The cutter of a robotic mower hangs on two equal links, one 32 mm above the other, that let it rise and fall without tilting. Design the link; 40,000 a year.

Take the front pin's axis as datum. The second pin is parallel, 90 mm behind. Both are ground stainless, 5.96 mm across, and pass right through. At each end the link sits between two cheeks at least 38.9 mm apart. It swings from 16° below level to 20° above.

When the cutter hits something solid and the wheels keep pushing, one link is pulled with 555 N and the other pressed with 413 N. Play at the pins makes the disc lean, so keep it to a few hundredths. The place is dry but dusty and gets no grease.

No grease and steel pins point to acetal, which slides well and hardly swells. Injection moulding gives the shape. The eyes are cored, then reamed together in one jig to 6 mm, because moulded holes would not hold 0.04 mm of play or stay parallel.

The link is 38 mm wide along its pins, which fills the gap between the cheeks with about half a millimetre each side. That width steadies the cutter against rolling sideways. It also spreads the load: 555 / (6 × 38) = 2.4 MPa on the pin.

Between the eyes runs a flat blade about 3 mm thick across the full width, crossed by a 9 × 2.4 mm web in the middle that stiffens it against buckling. The section is about 134 mm², so the pull gives 4 MPa. The eyes are 11 mm across at their ends. Eyes and blade taper on the outside from the middle toward both ends, so the mould opens along the pins. The web's edges are straight, but reach only 1.2 mm into each half of the mould and come free without taper.

The model, in CadQuery:

```python
"""Deck link."""

import math
import cadquery as cq

PIN_D = 6
LINK = 90


def tan(degrees):
    return math.tan(math.radians(degrees))


def post(z1, d, draft=0.5):
    """A round post: d across at its tip z1, growing toward its root."""
    return cq.Solid.makeCone(d / 2 + z1 * tan(draft), d / 2, z1)


def fin(length, tip, thick=1.8):
    """A rib, thick at its free edge and drafted toward its root."""
    grow = 2 * tip * tan(0.5)
    return (
        cq.Workplane("XY", origin=(length / 2, 0, 0))
        .rect(length + grow, thick + grow)
        .workplane(offset=tip)
        .rect(length, thick)
        .loft(ruled=True)
    )


def deck_link(hole):
    """z lies along its pins."""
    end = 19
    pins = [(0, 0), (LINK, 0)]
    posts = cq.Workplane("XY").pushPoints(pins).eachpoint(lambda loc: post(end, 11, 0.7).moved(loc))
    half = fin(LINK, end, 3).union(posts)
    web = cq.Workplane("XY", origin=(LINK / 2, 0, 0)).box(LINK, 9, 2.4)
    link = half.union(half.mirror("XY")).union(web)
    for side in (">Z", "<Z"):
        link = link.faces(side).workplane(origin=(0, 0, 0)).pushPoints(pins).hole(hole, end)
    return link


result = deck_link(PIN_D)
```
